A drone's battery slides into its bay from behind. This part shuts the bay and keeps the pack pressed forward on its stop. Crews remove it at every battery change, with gloves and without tools.

Datum: midway between two 8 mm bosses, on the plane of their rear faces.

- The bosses are 60 mm to the left and right, with M3 threads for thumb screws 8 mm long. The screws' heads are 12 mm across, each on a collar 6 mm across and 3 mm high. An O-ring on each screw, sunk in the boss's mouth, keeps it in this part when the part comes off.
- The pack's rear face lies 2 mm ahead of the datum.
- Two firm foam pads, 10 x 20 x 3 mm, go between this part and the pack, 47 mm to each side, upright. Squeezed to 2 mm, each pushes back with 18 N.
- The pack's charging port, 22 mm wide, begins 8 mm above the datum and has to stay free.
- 120 a year, for outdoor use.

Two pads push 36 N backwards between screws 120 mm apart, so this is a small beam. Printed in PA12 it can have the section that a beam wants, with no tool to pay for.

The middle is an I section, 8 mm high and 8 mm deep, 1 mm thick throughout. It has (8 x 8³ - 7 x 6³) / 12 = 215 mm⁴, against 5 mm⁴ for a flat strip 8 x 2 mm, which would bow and let the pads go slack. It reaches 4 mm above the centre, well under the charging port.

Behind each pad is a plate of 11 x 21 mm, 0.5 mm larger all round. From there 10 mm wide ends, 2 mm thick, run out to the screws. The beam tapers into them and stops 3.5 mm short of each screw, so little of the thin plate bends. There, 18 N x 3.5 mm gives about 9 MPa.

The model, in build123d:

```python
"""Battery bar. The origin is the datum; z points backwards, away from the pack, and y is upright."""

from build123d import *

M3_CLEAR = 3.4
PLATE_T = 2
TRAY_WALL = 1
BAR_X = 60
BAR_W = 10
BAR_PAD = (10, 20, 3)
BAR_PAD_X = 47
BAR_DEPTH = 8


def both_sides(half):
    """A whole outline from its +x half."""
    return half + [(-x, y) for x, y in reversed(half)]


# Two thumb screws draw it on to its bosses, and its pads against the back of the battery
web_end = BAR_X - 3.5
with BuildPart() as bar:
    with BuildSketch(Plane.XZ):
        Polygon(*both_sides([(web_end, 0), (web_end, PLATE_T + 1), (BAR_PAD_X - 3, BAR_DEPTH)]), align=None)
    extrude(amount=BAR_DEPTH / 2, both=True)
    with Locations((0, 0, BAR_DEPTH / 2)), GridLocations(1, BAR_DEPTH + TRAY_WALL, 1, 2):
        Box(2 * BAR_PAD_X - BAR_PAD[0], BAR_DEPTH, BAR_DEPTH - 2 * TRAY_WALL, mode=Mode.SUBTRACT)
    with BuildSketch():
        with GridLocations(2 * BAR_PAD_X, 1, 2, 1):
            RectangleRounded(BAR_PAD[0] + 1, BAR_PAD[1] + 1, 1.5)
        with GridLocations(BAR_X + BAR_PAD_X, 1, 2, 1):
            SlotCenterToCenter(BAR_X - BAR_PAD_X, BAR_W)
        with GridLocations(2 * BAR_X, 1, 2, 1):
            Circle(M3_CLEAR / 2, mode=Mode.SUBTRACT)
    extrude(amount=PLATE_T)

result = bar.part
```
